- Lower half of a robotic mower's sealed housing (IP54); carries every unit below. 20,000 a year.
- Datum: x from rear axle to tail, y right, z from ground.
- Gearmotors: axis z 105, flange seats y ±134, body 42, O-ring 42 × 2.5, screws on a 44 square; 8 N·m peak. Wheels' inner faces: y ±152.
- Cutter unit: axis (−160, 0), opening 107; its flange presses a bellows onto the floor's top, z 108; eight screws, radius 65, at ±22.5°, ±70°, ±112.5°, ±157.5°.
- Caster bushes: 10 across, at (−330, ±100), faces z 101 and 125.
- Battery 67 × 95 × 38, from below, centre (60, 0), top z 119.
- Cover: rim z 148, inside a 3.8 cord seal; outline x −372 to 108, y ±122.
- Boards: 84 × 184 at (59, 0, 134); 52 × 132 at (−339, 0, 143).
- Side sockets: M8, fixing thread M12, at (−255, both sides) and (−180, right); M12, fixing thread M16, at (−180, left); z 126.
- Switch cut-out 19.2 × 13 at (60, −108).
- Lift sensors' housings: each seals the top of a caster tower with an O-ring 16 × 2; screws at (−350, ±100) and (−310, ±100), seats z 141.
- Height knob's gear: turns on a post at (−82, 0), underside z 134; its detent's screws at (−66, −45) and (−53, −46), seat z 135.
- Battery cover: gasket round the bay's mouth, z 76; screws at (47, ±71) and (73, ±71). Battery lead: grommet slot 19 × 8 in the bay's roof, at (72, −52).
- Handle: under the floor, z 76; screws at (52, ±89) and (78, ±89).

So many seats in one watertight piece call for a moulding; ABS gives a stiff box, with 3 mm walls and 1.5° of draft.

The floor has two levels. It lies at z 105 over the cutter and drops to 76 behind x −35, so that the motors fit and the battery sits low in a bay moulded up into the tub.

The motor seats stand out from the side walls to y ±134, with a web from the seat to each screw boss. At 8 N·m each screw takes 8,000 / (4 × 31.1) = 64 N.

The rim has a groove 3 deep, which squeezes the 3.8 cord by 21 %. Fifteen screw bosses lie outside the seal, each in an ear of the flange with a web down the wall, so that the screws' pull does not bend the narrow flange.

Under the floor a ring rib, 10 deep, joins the cutter unit's screw bosses and keeps the bellows' seat flat. The caster towers are ribbed to the floor. Slides form the side openings.

The part in FreeCAD (millimetres):

```python
"""Tub."""

import math
import FreeCAD as App
import Part
from FreeCAD import Vector


def oblong(x0, x1, y0, y1, r):
    """Outlines are lists of corners (x, y, radius)."""
    return [(x0, y0, r), (x1, y0, r), (x1, y1, r), (x0, y1, r)]


WALL = 3
ROUND = WALL / 2  # radius of the inside corners between walls
SEAL_LEAD = 20
UP = Vector(0, 0, 1)
SIDES = (-1, 1)
PILOT = 2.8
BOSS = 7.6
SMALL_PILOT = 2.3
SMALL_BOSS = 6.6
WHEEL_R = 105
AXLE_Z = WHEEL_R
TUB, TUB_DRAFT = oblong(-372, 108, -122, 122, 30), 1.5
TUB_RIM, FLOOR_Z, SUMP_Z, SUMP_X = 148, 105, 76, -35
FLANGE_W = 6.5
FLANGE_Z = 142.5
GROOVE_W = 4.5
GROOVE_Z = 145
RIM_CHAMFER = 0.8  # it leads the cover's spigot in, and clears the radius at its root
COVER_SCREWS = [*((x, y) for x in (-320, -225, -135, -48, 48) for y in (-131.5, 131.5)), (-381.5, -60), (-381.5, 60), *((117.5, y) for y in (-75, 0, 75))]
EAR_R, EAR_T, EAR_WEB_Z = 4.4, 3.5, 120  # each of their bosses stands in an ear of the flange, with a web down the wall
GROMMET, GROMMET_LIP, THIN_WALL = oblong(-9.5, 9.5, -4, 4, 3.9), 2, 1.5  # the battery's plug passes the slot; the wall is thinner under grommet and switch
PORTS, PORT_Z = {"left sonar": ("Sonar", -255, -1), "right sonar": ("Sonar", -255, 1), "charge": ("Charge", -180, -1), "rain": ("Rain", -180, 1)}, 126  # kind, x, side
PORT_SIZES = {"Sonar": (12, 14, 10, 30), "Rain": (12, 14, 10, 30), "Charge": (16, 19, 15, 38)}  # fixing thread, nut across flats, the plug's diameter and length
PORT_FLAT = 0.8
SWITCH = (60, -108)
SWITCH_CUT = (19.2, 13)
GEAR_D = 42
MOTOR_FACE = 134
MOTOR_BOLTS = 22
SEAT_ROUND = 1  # at the roots of the gearmotor's seat and of its screw bosses
GEAR_CORD = 2.5
GEAR_SEAT = (46, 5)
BAY, BAY_TOP, BATTERY = oblong(25, 95, -60, 60, 5), 121, (67, 95, 38)  # ten 18650 cells, 5S2P
BAY_PLAY = 0.5  # on each side of the pack, at the ribs' upper end, where they are thickest
BAY_LEAD = (72, -52)
HATCH_SCREWS = [(47, 71), (73, 71)]
HANDLE_Y = 89
HANDLE_SCREWS = [(52, HANDLE_Y), (78, HANDLE_Y)]
MAIN_Z = 134
MAIN_POSTS = [(31, -74), (31, 74), (88, -74), (88, 74), (31, 0), (88, 0)]
NOSE_Z = 143
NOSE_POSTS = [(-357, -24), (-357, 24), (-332, -46), (-332, 46)]
CUTTER = (-160, 0)
DRUM_Z = FLOOR_Z + WALL + 1
DRUM_SCREW_R = 65
OPENING_R = 53.5
DRUM_SCREWS = [s * a for a in (22.5, 70, 112.5, 157.5) for s in SIDES]  # angles; the pair at 70 lets the drum, the cutter unit's flanged part, fit one way only
FLOOR_RING = 10
MODULE = 2
RING_TEETH = 44
KNOB_TEETH = 34
TEETH_Z = (134, 142)
KNOB = (CUTTER[0] + MODULE * (RING_TEETH + KNOB_TEETH) / 2, 0)
DETENT_AT, DETENT_SCREWS, DETENT_Z = -9 * 360 / KNOB_TEETH, [(43, 20), (43, 33)], 135
CASTER = (-330, 100)
TOWER = (101, 125)
LIFT_Z = 141
LIFT_PITCH = 20


def tan(degrees):
    return math.tan(math.radians(degrees))


def polar(r, degrees, x=0, y=0):
    return x + r * math.cos(math.radians(degrees)), y + r * math.sin(math.radians(degrees))


def both(*points):
    """The points and their mirror images on the other side of the mower."""
    return [(p[0], s * p[1], *p[2:]) for p in points for s in SIDES]


def placed(shape, at, angle=0):
    """A copy turned about z, then moved to at."""
    return shape.rotated(Vector(0, 0, 0), UP, angle).translated(Vector(at[0], at[1], 0))


def pin(at, d, z0, z1, draft=0.0):
    """A round along z, d across at z0, that grows by its draft toward z1."""
    start, way = Vector(at[0], at[1], z0), Vector(0, 0, math.copysign(1, z1 - z0))
    h = abs(z1 - z0)
    return Part.makeCone(d / 2, d / 2 + h * tan(draft), h, start, way) if draft else Part.makeCylinder(d / 2, h, start, way)


def pilot(at, d, z0, z1):
    """A cored hole for a thread-forming screw, d across at its mouth z0."""
    return pin(at, d, z0, z1, -0.55)


def rod(start, way, d, length, seam=0):
    """A round from start, with its seam turned about its axis."""
    return Part.makeCylinder(d / 2, length, Vector(*start), Vector(*way)).rotated(Vector(*start), Vector(*way), seam)


def brick(x0, x1, y0, y1, z0, z1):
    (x0, x1), (y0, y1), (z0, z1) = sorted((x0, x1)), sorted((y0, y1)), sorted((z0, z1))
    return Part.makeBox(x1 - x0, y1 - y0, z1 - z0, Vector(x0, y0, z0))


def contour(corners, inset=0.0):
    """A closed wire in XY through corners (x, y, radius), drawn in by inset."""
    points = [Vector(c[0], c[1], 0) for c in corners]
    sense = math.copysign(1, sum(a.cross(b).z for a, b in zip(points, points[1:] + points[:1])))
    runs = []
    for k, p in enumerate(points):
        a, b = (p - points[k - 1]).normalize(), (points[(k + 1) % len(points)] - p).normalize()
        na, nb, turn = UP.cross(a) * sense, UP.cross(b) * sense, math.copysign(1, a.cross(b).z * sense)
        p = p + (na + nb) * (inset / (1 + na.dot(nb)))
        r = max(corners[k][2] - inset * turn, 0.3) if len(corners[k]) > 2 and corners[k][2] else 0
        half = a.getAngle(b) / 2
        if r:
            middle = p + (b - a).normalize() * (r * (1 / math.cos(half) - 1))
            runs.append((p - a * (r * math.tan(half)), middle, p + b * (r * math.tan(half))))
        else:
            runs.append((p,))
    edges = []
    for run, after in zip(runs, runs[1:] + runs[:1]):
        if len(run) > 1:
            edges.append(Part.Arc(*run).toShape())
        edges.append(Part.LineSegment(run[-1], after[0]).toShape())
    return Part.Wire(edges)


def prism(corners, z0, z1, inset=0.0, draft=0.0):
    """The outline from z0 to z1, drawn in by inset at z0; it narrows by its draft toward z1."""
    start = contour(corners, inset).translated(Vector(0, 0, z0))
    if not draft:
        return Part.Face(start).extrude(Vector(0, 0, z1 - z0))
    end = contour(corners, inset + abs(z1 - z0) * tan(draft)).translated(Vector(0, 0, z1))
    return Part.makeLoft([start, end], True, True)


def upright(corners, y=0):
    """The face in an outline (x, z, radius), at y."""
    return Part.Face(contour(corners).rotated(Vector(0, 0, 0), Vector(1, 0, 0), 90).translated(Vector(0, y, 0)))


def across(corners, y0, y1):
    """A side outline (x, z, radius) from y0 to y1."""
    return upright(corners, y0).extrude(Vector(0, y1 - y0, 0))


def turned(profile, at=(0, 0)):
    """A section (r, z, radius) turned about an upright axis."""
    return placed(upright(profile).revolve(Vector(0, 0, 0), UP, 360), at)


def spaced(shape, count, at=(0, 0), first=0):
    """Copies at even angles about an upright axis."""
    return [shape.rotated(Vector(at[0], at[1], 0), UP, first + 360 * k / count) for k in range(count)]


def gusset(a, b, z0, za, zb):
    """A drafted rib on the level z0, up to za at the point a and to zb at b."""
    length = math.dist(a, b)
    rib = prism(oblong(0, length, -1.1, 1.1, 0), z0, max(za, zb), 0, 0.6).common(across([(-1, z0 - 1), (length + 1, z0 - 1), (length + 1, zb), (-1, za)], -2, 2))
    return placed(rib, a, math.degrees(math.atan2(b[1] - a[1], b[0] - a[0])))


def inner_edges(shape, *levels):
    """The edges round all that stands on the level faces at these heights, or is sunk into them."""
    level = [f for f in shape.Faces if isinstance(f.Surface, Part.Plane) and abs(f.Surface.Axis.z) > 0.999999]
    return [e for f in level if any(abs(f.CenterOfMass.z - z) < 0.01 for z in levels)
            for wire in f.Wires if not wire.isSame(f.OuterWire) for e in wire.Edges]


def root_edges(shape, centres, d):
    """The edges where rounds along y, d across at centres (x, z), run into the side walls."""
    def at_root(edge, x, z):
        return all(TUB[2][1] - WALL < abs(v.Y) < TUB[2][1] and abs(math.hypot(v.X - x, v.Z - z) - d / 2) < 0.01 for v in edge.Vertexes)
    return [e for e in shape.Edges if any(at_root(e, x, z) for x, z in centres)]


def crowned(solid, r):
    """The solid with the edges of its top face rounded."""
    return solid.makeFillet(r, max(solid.Faces, key=lambda f: f.CenterOfMass.z).Edges)


def seal_seat(bore, ring, mouth, floor):
    """The room for an O-ring that is squeezed radially, along z. Its lead-in opens wider than the free ring, and has rounded edges."""
    wide, way = ring / 2 + 0.15, math.copysign(1, floor - mouth)
    lead = mouth + way * (wide - bore / 2) / tan(SEAL_LEAD)
    return turned([(0, floor), (bore / 2, floor), (bore / 2, lead, 1), (wide, mouth, 0.3), (wide + 0.5, mouth), (wide + 0.5, mouth - way), (0, mouth - way)])


def add(shape, *shapes):
    return shape.fuse(list(shapes)).removeSplitter()


def cut(shape, *shapes):
    return shape.cut(list(shapes))


def drum_screws(at=CUTTER):
    return [polar(DRUM_SCREW_R, angle, *at) for angle in DRUM_SCREWS]


def lift_posts():
    return both(*((CASTER[0] + s * LIFT_PITCH, CASTER[1]) for s in SIDES))


def detent_frame():
    return App.Placement(Vector(*KNOB, 0), App.Rotation(UP, DETENT_AT))


def pedestals():
    """x, y and top of the hollow posts under boards and sensor housings."""
    return [*((*p, MAIN_Z) for p in MAIN_POSTS if p[1]), *((*p, NOSE_Z) for p in NOSE_POSTS), *((*p, LIFT_Z) for p in lift_posts())]


def motor_bolts():
    return [(s * MOTOR_BOLTS, AXLE_Z + t * MOTOR_BOLTS) for s in SIDES for t in SIDES]


def tub_form(depth):
    """The tub as a solid block, drawn in by depth from its outside."""
    d = depth
    form = prism(TUB, TUB_RIM + 4 * d, SUMP_Z + d, d - 4 * d * tan(TUB_DRAFT), TUB_DRAFT)
    form = cut(form, across([(-400, 60), (SUMP_X + 1.5 + d, 60), (SUMP_X + d, FLOOR_Z + d, 3 + d), (-400, FLOOR_Z + d)], -140, 140))
    # all round the underside, and along the foot of its step
    low = [e for e in form.Edges if e.BoundBox.ZMax < FLOOR_Z + d + 1]
    form = form.makeFillet(ROUND + WALL - d, [e for e in low if abs(e.CenterOfMass.y) > 1 or abs(e.CenterOfMass.x - SUMP_X) > 10 or e.CenterOfMass.z < SUMP_Z + d + 1])
    form = cut(form, crowned(prism(BAY, SUMP_Z - 1, BAY_TOP + d, -0.8 - d, 1), ROUND + d))
    form = cut(form, *(pin(p, 6 + 1.8 * d, p[2] - 12 + d, SUMP_Z - 1, 1.5) for p in pedestals()))
    form = cut(form, pin(KNOB, 14 - 2 * (WALL - d), TEETH_Z[0] + 8 + d, FLOOR_Z - 1, 0.7))
    if d == WALL:  # the feet of bay and posts; outside, the bay's mouth stays flat for its gasket
        form = form.makeFillet(ROUND, inner_edges(form, SUMP_Z + d, FLOOR_Z + d))
    form = cut(form, *(pin(p, PILOT + 2 * d, SUMP_Z + 11.5 + d, SUMP_Z - 1, 0.7 * bool(d)) for p in both(*HATCH_SCREWS, *HANDLE_SCREWS)))
    return form.fuse([pin(p, PILOT + 2 * (WALL - d), DRUM_Z - 14.5 + d, FLOOR_Z + 4, 0.7 * (d < WALL)) for p in drum_screws()])


def motor_pad():
    """The right gearmotor's seat on the outside of the wall."""
    wall, (bore, depth) = TUB[2][1] - WALL, GEAR_SEAT
    # the seams of seat and bosses lie under the webs
    seat = [rod((0, wall, AXLE_Z), (0, 1, 0), GEAR_D + 8.5, MOTOR_FACE - wall, 45),
            *(rod((x, wall, z), (0, 1, 0), BOSS, MOTOR_FACE - wall, math.degrees(math.atan2(z - AXLE_Z, -x))) for x, z in motor_bolts())]
    web = brick(GEAR_D / 2 + 3.5, MOTOR_BOLTS * 1.35, wall, MOTOR_FACE, -1, 1)
    webs = [web.rotated(Vector(0, 0, 0), Vector(0, 1, 0), 45 + 90 * k).translated(Vector(0, 0, AXLE_Z)) for k in range(4)]
    seal = seal_seat(bore, GEAR_D + 2 * GEAR_CORD, 0, -depth).rotated(Vector(0, 0, 0), Vector(1, 0, 0), -90)
    holes = [rod((0, wall - 6, AXLE_Z), (0, 1, 0), GEAR_D + 0.5, 30), seal.translated(Vector(0, MOTOR_FACE, AXLE_Z)),
             *(rod((x, MOTOR_FACE - 12, z), (0, 1, 0), PILOT, 13) for x, z in motor_bolts())]
    return seat, webs, holes


def bay_ribs():
    """They centre the pack, and slope at the bay's mouth to lead it in."""
    x, (a, b) = (BAY[0][0] + BAY[1][0]) / 2, (size / 2 + BAY_PLAY for size in BATTERY[:2])
    ribs = [oblong(x + a, BAY[1][0] + 1.7, y - 1.1, y + 1.1, 0) for y in (-25, 25)] + [oblong(x + dx - 1.1, x + dx + 1.1, b, BAY[2][1] + 1.7, 0) for dx in (-26, 26)]
    lead_in = prism(oblong(x - a, x + a, -b, b, 0), BAY_TOP - 24, BAY_TOP - 34, 0, -30)
    return [rib.cut(lead_in) for corners in ribs for rib in spaced(prism(corners, BAY_TOP + 1, BAY_TOP - 33, 0, 0.55), 2, (x, 0))]


def screw_ear(p):
    """What ties a cover screw's boss to flange and wall."""
    out = (0 if p[0] > 0 else 180) if abs(p[1]) < TUB[2][1] else math.copysign(90, p[1])
    ear = prism([(-4, -10), (EAR_R, -EAR_R, 3), (EAR_R, EAR_R, 3), (-4, 10)], FLANGE_Z, FLANGE_Z + EAR_T, 0, 1)
    web = gusset((-11, 0), (-2.5, 0), -FLANGE_Z - 1, -EAR_WEB_Z, 13 - TUB_RIM).rotated(Vector(0, 0, 0), Vector(1, 0, 0), 180)
    return [placed(shape, p, out) for shape in (ear, web)]


def wall_y():
    """The outside of the tub's side walls at the sockets."""
    return TUB[2][1] - (TUB_RIM - PORT_Z) * tan(TUB_DRAFT)


def port_holes(reach=2):
    """Each has a flat that keeps its socket from turning."""
    def hole(d):
        return pin((0, 0), d + 0.4, -WALL - 2, reach).common(brick(-d, d / 2 - PORT_FLAT + 0.1, -d, d, -10, reach))
    return [hole(PORT_SIZES[kind][0]).rotated(Vector(0, 0, 0), Vector(1, 0, 0), -90 * s).translated(Vector(x, s * wall_y(), PORT_Z)) for kind, x, s in PORTS.values()]


def grommet_seat(z0):
    return placed(prism(GROMMET, z0, BAY_TOP + WALL + 1, -GROMMET_LIP - 1), BAY_LEAD)


def switch_hole(z0, longer=0.0):
    a, b = SWITCH_CUT[0] / 2 + longer, SWITCH_CUT[1] / 2
    return placed(prism(oblong(-a, a, -b, b, 0), z0, SUMP_Z + WALL + 1), SWITCH)


def both_walls(shapes):
    """The gearmotor's shapes, and the same turned round to the left wall."""
    return [*shapes, *(s.rotated(Vector(0, 0, 0), UP, 180) for s in shapes)]


BUSH_OD = 10  # housing bore; the bush is sold oversize for it, and has its bore once it is pressed in

seat, webs, bores = motor_pad()
inside = FLOOR_Z + WALL
tub = add(tub_form(0), prism(TUB, FLANGE_Z, TUB_RIM, -FLANGE_W, 1))
tub = tub.makeFillet(ROUND, inner_edges(tub, FLANGE_Z))
tub = cut(tub, tub_form(WALL))
tub = tub.makeChamfer(RIM_CHAMFER, inner_edges(tub, TUB_RIM))
tub = add(tub, *(turned([(0, TUB_RIM - 14), (BOSS / 2 - 0.1, TUB_RIM - 14), (BOSS / 2 + 0.1, FLANGE_Z), (BOSS / 2, TUB_RIM), (0, TUB_RIM)], p) for p in COVER_SCREWS))
tub = add(tub, *(shape for p in COVER_SCREWS for shape in screw_ear(p)))
# the gearmotors' seats, then their screw bosses, run into the wall with a radius
for shapes, centres, d in ((seat[:1], [(0, AXLE_Z)], GEAR_D + 8.5), (seat[1:], motor_bolts(), BOSS)):
    tub = add(tub, *both_walls(shapes))
    tub = tub.makeFillet(SEAT_ROUND, root_edges(tub, centres, d))
tub = add(tub, *both_walls(webs))
tub = cut(tub, prism(TUB, GROOVE_Z, TUB_RIM, -GROOVE_W).cut(prism(TUB, GROOVE_Z, TUB_RIM)))
tub = cut(tub, *(pilot(p, PILOT, TUB_RIM, TUB_RIM - 11.5) for p in COVER_SCREWS), *both_walls(bores))
tub = cut(tub, pin(CUTTER, 2 * OPENING_R, FLOOR_Z - 1, inside + 1), placed(prism(GROMMET, BAY_TOP - 1, BAY_TOP + WALL), BAY_LEAD), grommet_seat(BAY_TOP + THIN_WALL))
tub = cut(tub, *port_holes(), switch_hole(SUMP_Z - 1), switch_hole(SUMP_Z + THIN_WALL, 2.5))
# bosses for boards, sensor housings and the detent; a shoulder for the knob's gear
detent = [detent_frame().multVec(Vector(*p, 0)) for p in DETENT_SCREWS]
bosses = [*((*p, p[2] - 10.5) for p in pedestals()), *((*p, MAIN_Z, BAY_TOP + 1.5) for p in MAIN_POSTS if not p[1]), *((p.x, p.y, DETENT_Z, inside - 1) for p in detent)]
tub = add(tub, *(pin(p, SMALL_BOSS, p[2], p[3], 0.6) for p in bosses))
tub = cut(tub, *(pilot(p, SMALL_PILOT, p[2], max(p[3] + 0.5, p[2] - 22)) for p in bosses))
tub = add(tub, *(placed(rib, KNOB) for rib in spaced(prism(oblong(6.2, 9.5, -0.9, 0.9, 0), TEETH_Z[0], inside - 1, 0, -0.6), 4, first=45)))
tub = add(tub, *bay_ribs())
# caster towers, ribbed against a kerb
tub = add(tub, *(turned([(0, TOWER[0]), (8.4, TOWER[0]), (8.6, inside), (8.4, 119.8), (8, 119.8), (7.9, TOWER[1]), (0, TOWER[1])], p) for p in both(CASTER)))
tub = add(tub, *(placed(rib, p) for p in both(CASTER) for reach, count, first in ((15.2, 2, 0), (19.5, 2, 90), (22, 4, 45))
                 for rib in spaced(prism(oblong(7, reach, -0.8, 0.8, 0), 116.3, inside - 1, 0, -0.7), count, first=first)))
tub = cut(tub, *(pin(p, BUSH_OD, TOWER[0], TOWER[1]) for p in both(CASTER)))
# ribs across the floor, and the ring that joins the drum's bosses under it
ribs = [prism(oblong(x - 0.7, x + 0.7, -123, 123, 0), inside + 7, inside - 1, 0, -0.7) for x in (-290, -240)] + [prism(oblong(-290, SUMP_X - 3, y - 0.7, y + 0.7, 0), inside + 7, inside - 1, 0, -0.7) for y in (-84, 84)]
tub = add(tub, *(rib.common(prism(TUB, TUB_RIM, SUMP_Z, 1.2, TUB_DRAFT)) for rib in ribs))
r, low = DRUM_SCREW_R - 2.8, FLOOR_Z - FLOOR_RING
tub = add(tub, turned([(r - 0.9, FLOOR_Z + 1), (r + 0.9, FLOOR_Z + 1), (r + 0.75, low), (r - 0.75, low)], CUTTER))

result = tub
Part.show(result)
```
